A brushed motor in a toy-sized wheel drive needs its first gear, on a plain 2 mm steel shaft that stands 9.5 mm out of the motor's face. It drives a 24-tooth PA6 crown gear made for a 10-tooth mate of module 0.5, 20°, profile shift +0.2. The crown's axis crosses the shaft's line 4.75 mm beyond the shaft's end; its teeth lie 5.8 to 6.85 mm from that axis, and another gear on it reaches out to 3.9 mm. The motor is drawn out through a 6.2 mm hole with this gear in place. Torque reaches 7.5 mN m at stall and speed 13,650 rpm, in light grease. The yearly need is 4,000.

The mate fixes the teeth, so what remains is the length, the tip and the grip on the shaft. I mould it in acetal, which runs well against PA6.

It is 3.8 mm long and flush with the shaft's end. That spans 4.75 to 8.55 mm from the crown's axis, past both ends of its teeth, and leaves 0.85 mm to the other gear. The tips are cut slightly low, to 6.15 mm across: at full height they would be 6.2 mm and rub in the hole.

A flat or a knurl would need a special shaft, so a press alone carries the torque. The bore is 1.94 mm, held to +0.025/-0.04 with pin gauges, which makes it 0.035 to 0.1 mm tight. I estimate about 30 mN m of grip at the loose end after the plastic has relaxed, four times the stall torque; this is to be tested. Chamfers of 0.2 mm start it on the shaft.

The model, in CadQuery:

```python
"""Pinion."""

import math
import cadquery as cq

MODULE, PRESSURE, BACKLASH = 0.5, 20, 0.06  # backlash on each gear
PINION_TEETH = 10
PINION_SHIFT = 0.2
PINION_L = 3.8
PINION_GRIP = 0.06
MOTOR_SHAFT_D = 2


def polar(r, angle):
    return (r * math.cos(angle), r * math.sin(angle))


def half_tooth(teeth, shift, r):
    """Half the angle that an involute tooth takes at radius r; radial below the base circle."""
    alpha, pitch_r = math.radians(PRESSURE), MODULE * teeth / 2
    at_r = math.acos(min(pitch_r * math.cos(alpha) / r, 1))
    thickness = MODULE * (math.pi / 2 + 2 * shift * math.tan(alpha)) - BACKLASH
    return thickness / (2 * pitch_r) + math.tan(alpha) - alpha - math.tan(at_r) + at_r


def gear_outline(teeth, shift, addendum=1):
    """An involute spur gear; the first tooth points along +x."""
    pitch_r = MODULE * teeth / 2
    root, tip = pitch_r - MODULE * (1.25 - shift), pitch_r + MODULE * (addendum + shift)
    base = pitch_r * math.cos(math.radians(PRESSURE))
    middle = (base + tip) / 2
    flank = lambda k, way, r: polar(r, 2 * math.pi * k / teeth + way * half_tooth(teeth, shift, r))
    gear = cq.Workplane("XY").moveTo(*flank(0, -1, root))
    for k in range(teeth):
        gear = (
            gear.lineTo(*flank(k, -1, base))
            .threePointArc(flank(k, -1, middle), flank(k, -1, tip))
            .lineTo(*flank(k, 1, tip))
            .threePointArc(flank(k, 1, middle), flank(k, 1, base))
            .lineTo(*flank(k, 1, root))
        )
        if k < teeth - 1:
            gear = gear.lineTo(*flank(k + 1, -1, root))
    return gear.close()


pinion = (
    gear_outline(PINION_TEETH, PINION_SHIFT, addendum=0.95)
    .extrude(PINION_L)
    .faces(">Z")
    .workplane(origin=(0, 0, PINION_L))
    .hole(MOTOR_SHAFT_D - PINION_GRIP)
    .faces("|Z")
    .edges(cq.selectors.BoxSelector((-1, -1, -1), (1, 1, PINION_L + 1)))
    .chamfer(0.2)
)

result = pinion
```
